- Holds two slide-in battery packs on the front of a vehicle frame.
- Datum: middle of the frame's mounting face; y forward, heights above the floor.
- Frame: M8 screws at x = ±188 and ±218, height 116, and x = ±285, height 45. The upper ones also clamp two blocks for lifting the vehicle against the inside of the back wall, 50 wide and 46 deep, at x = ±203, heights 108 to 138. Their lifting eyes stand 34 from the wall. With two more blocks at the rear they carry the vehicle, which weighs under 370 kg. Leads pass at x = ±75, height 55, in bushes for 25 mm holes.
- Packs: 339 wide, 290 long, 93 high, 9 kg each, centred at x = ±208, back ends at y = 59. They pull out forward.
- M4 fixings in the floor: guides at x = ±57 and ±359, y = 89, 214, 339; sockets at x = ±154 and ±262, y = 42; a divider at x = 0, y = 60, 195, 330.
- Latches, 12 mm thread, through both sides at y = 353.5, height 92.
- A screwed lid lies at height 138.
- Room: x = ±480, y to 400, heights from 15.
- 40 a year.

At 40 a year a bent box needs no tool of its own, so floor, back and sides are one blank of 3 mm DC01, laser-cut and folded, with the back corners welded. The front stays open for the packs.

The tray is 800 wide, 370 deep and 114 high. Its floor lies 24 mm above the ground, which leaves 22 under the 2 mm clinch nuts. The packs pull on the back wall with 177 N × 0.204 m = 36 N m. The tray's own 11.3 kg, 0.15 m out, add 17 N m, and the lid's 4.8 kg, 0.19 m out, another 9. The two rows of screws, 71 mm apart, take these 62 N m with about 870 N, which is little for M8. In lifting, two of the four blocks may carry all 370 kg, 1.8 kN each, 34 mm out from the wall. A block's back reaches 15 mm above its two screws, so each screw takes 1.8 kN × 34 / 15 / 2 = 2 kN more. Screws of class 8.8, tightened to about 16 kN, keep the joint shut, and at a friction of 0.1 the pair holds 3.2 kN against the lift.

Flanges 22 mm wide turn inward along the top of the sides and back. They stiffen the walls and carry the lid's clinch nuts. The bent back flange ends at x = ±262, clear of the punch that folds the sides, and flat tabs fill the corners. At the front the side flanges are cut back by 3 mm for the lip of the lid. Cut edges are broken by 0.3 mm for hands, and the tray is painted.

The model, in build123d:

```python
"""Battery tray. Open to the front; the origin is the middle of its lower back edge, 24 above the floor.

y runs to the rear, against the brief's y. PACK_Y, GUIDE_Y and PLUNGER_Y count from the middle of the vehicle, which lies BOX_Y behind the tray's back.
"""

from build123d import *

EDGE_BREAK = 0.3  # of the cut edges that a hand meets, brushed on
CLEAR = {3: 3.4, 4: 4.5, 5: 5.5, 6: 6.6, 8: 9, 10: 11, 12: 13.5}  # ISO 273 clearance holes
CLINCH_HOLE = 5.4
FRAME_Y = 173
CONDUIT_X, CONDUIT_Z = 75, 55
CONDUITS = [(-CONDUIT_X, CONDUIT_Z), (CONDUIT_X, CONDUIT_Z)]
THIN = 2  # thickness of the lid; every inside bend radius equals the thickness of its sheet
CORNER_GAP = 0.3  # between back and side walls; the weld that closes it is left out
BOX_SPACER_T = 8
BOX_Y = FRAME_Y + BOX_SPACER_T
BOX_Z, BOX_TOP = 24, 140
BOX_H = BOX_TOP - THIN - BOX_Z
BOX_FLANGE = 22
LID_SCREW_IN = 14
LIFT_X = 203
LIFT_SCREW_X, LIFT_SCREW_Z = 15, 116
LIFT_SCREWS = [(s * LIFT_X + k * LIFT_SCREW_X, LIFT_SCREW_Z) for s in (-1, 1) for k in (-1, 1)]
FOOT_SCREWS = [(-285, 45), (285, 45)]
BOX_HOLES = LIFT_SCREWS + FOOT_SCREWS
BUSHING_HOLE = 25
BATTERY_W, BATTERY_L, BATTERY_T = 800, 372, 3
BATTERY_FRONT = THIN - BATTERY_L
BACK_FLANGE_X = 262  # stops short of the punch that bends the side walls
DIVIDER_SCREW_Y = (-60, -195, -330)
BATTERY_LID_SCREWS = [(s * (BATTERY_W / 2 - LID_SCREW_IN), y) for s in (-1, 1) for y in (-40, -190, -340)] + [(x, -LID_SCREW_IN) for x in (-250, -85, 85, 250)]
PACK_X = 208
PACK_W = 339
PACK_L = 290
PACK_Y = -240  # its back face
PACK_PLAY = 1.5  # between its front and the latch pin
GUIDE_L = 310
GUIDE_WALL = 8
GUIDE_PLAY = 0.5
GUIDE_SCREW_X = 27
GUIDE_SCREW_Y = (-125, 0, 125)
GUIDE_X = PACK_W / 2 + GUIDE_PLAY + GUIDE_WALL
GUIDE_Y = PACK_Y - GUIDE_L / 2
GUIDE_HOLES = [(x + s * (GUIDE_X - GUIDE_SCREW_X), GUIDE_Y + y) for x in (-PACK_X, PACK_X) for s in (-1, 1) for y in GUIDE_SCREW_Y]
SOCKET_L = 34
SOCKET_SCREW_X = 54
SOCKET_HOLES = [(x + s * SOCKET_SCREW_X, PACK_Y + SOCKET_L / 2) for x in (-PACK_X, PACK_X) for s in (-1, 1)]
PLUNGER_D = 12
PLUNGER_PIN = 6
PLUNGER_Y, PLUNGER_Z = PACK_Y - PACK_L - PACK_PLAY - PLUNGER_PIN / 2, 92
ON = (Align.CENTER, Align.CENTER, Align.MIN)
CUT = Mode.SUBTRACT


def disc(d, z0, z1, mode=Mode.ADD):
    with Locations((0, 0, z0)):
        Cylinder(d / 2, z1 - z0, align=ON, mode=mode)


def block(x0, x1, y0, y1, z0, z1, mode=Mode.ADD):
    with Locations(((x0 + x1) / 2, (y0 + y1) / 2, (z0 + z1) / 2)):
        Box(abs(x1 - x0), abs(y1 - y0), abs(z1 - z0), mode=mode)


def at(x, y, z, way=(0, 0, 1), across=None):
    """A place whose z points along way."""
    return Location(Plane((x, y, z), across or ((0, 1, 0) if way[0] else (1, 0, 0)), way))


X = (1, 0, 0)
Y = (0, 1, 0)
NY = (0, -1, 0)


def drill(places, d, depth):
    """Holes that go in against the z of each place."""
    with Locations(*places):
        disc(d, -depth, 0, CUT)


def bent_section(path, t):
    """Sheet of thickness t on the left of path, which turns left by right angles."""
    ways = [(Vector(b) - Vector(a)).normalized() for a, b in zip(path, path[1:])]
    lefts = [Vector(-w.Y, w.X) * t for w in ways]
    inner = [Vector(p) + s for p, s in zip(path, [lefts[0], *(a + b for a, b in zip(lefts, lefts[1:])), lefts[-1]])]
    with BuildSketch(mode=Mode.PRIVATE) as section:
        Polygon(*path, *[(p.X, p.Y) for p in reversed(inner)], align=None)
        for corners, radius in ((inner[1:-1], t), (path[1:-1], 2 * t)):
            fillet([v for v in section.vertices() if any((Vector(v) - Vector(c)).length < 1e-6 for c in corners)], radius)
    return section.sketch


def break_cut_edges(builder, t, size):
    """Both edges of every long cut in a bent sheet of thickness t; a size of 0 leaves the piece as the laser cuts it."""
    cuts = [f for f in builder.faces().filter_by(GeomType.PLANE) if 20 * t * t < f.area < t * f.outer_wire().length / 2]
    if size:
        chamfer([e for f in cuts for e in f.edges() if e.length > t + 1e-3], size)


edge = EDGE_BREAK

t, x = BATTERY_T, BATTERY_W / 2
with BuildPart() as tray:
    extrude(Plane.XZ.offset(2 * t) * bent_section([(BOX_FLANGE - x, BOX_H), (-x, BOX_H), (-x, 0), (x, 0), (x, BOX_H), (x - BOX_FLANGE, BOX_H)], t), -BATTERY_FRONT - 2 * t, dir=NY)
    extrude(Plane.YZ.offset(2 * t - x) * bent_section([(-3 * t, 0), (0, 0), (0, BOX_H - 2 * t)], t), BATTERY_W - 4 * t, dir=X)
    extrude(Plane.YZ.offset(-BACK_FLANGE_X) * bent_section([(0, BOX_H - 3 * t), (0, BOX_H), (-BOX_FLANGE, BOX_H)], t), 2 * BACK_FLANGE_X, dir=X)
    block(t + CORNER_GAP - x, x - t - CORNER_GAP, -t, 0, 2 * t, BOX_H - 2 * t)
    for s in (-1, 1):
        block(s * x, s * (x - t), -2 * t, 0, 2 * t, BOX_H - 2 * t)
        block(s * BACK_FLANGE_X, s * (x - t - CORNER_GAP), -t, 0, 2 * t, BOX_H)
        block(s * BACK_FLANGE_X, s * (BACK_FLANGE_X + t), -t, 0, BOX_H - 3 * t, BOX_H, CUT)  # bend relief
        block(s * x, s * (x - BOX_FLANGE), BATTERY_FRONT, BATTERY_FRONT + t, BOX_H - 2 * t, BOX_H, CUT)  # under the lip of the lid
        drill([at(s * x, PLUNGER_Y + BOX_Y, PLUNGER_Z - BOX_Z, (s, 0, 0))], PLUNGER_D + 0.5, t)
    drill([at(u, 0, z - BOX_Z, Y) for u, z in BOX_HOLES], CLEAR[8], t)
    drill([at(u, 0, z - BOX_Z, Y) for u, z in CONDUITS], BUSHING_HOLE, t)
    drill([at(u, v, BOX_H) for u, v in BATTERY_LID_SCREWS], CLINCH_HOLE, t)
    drill([at(u, v + BOX_Y, t) for u, v in GUIDE_HOLES + SOCKET_HOLES], CLINCH_HOLE, t)
    drill([at(0, v, t) for v in DIVIDER_SCREW_Y], CLEAR[4], t)
    break_cut_edges(tray, t, edge)

result = tray.part
```
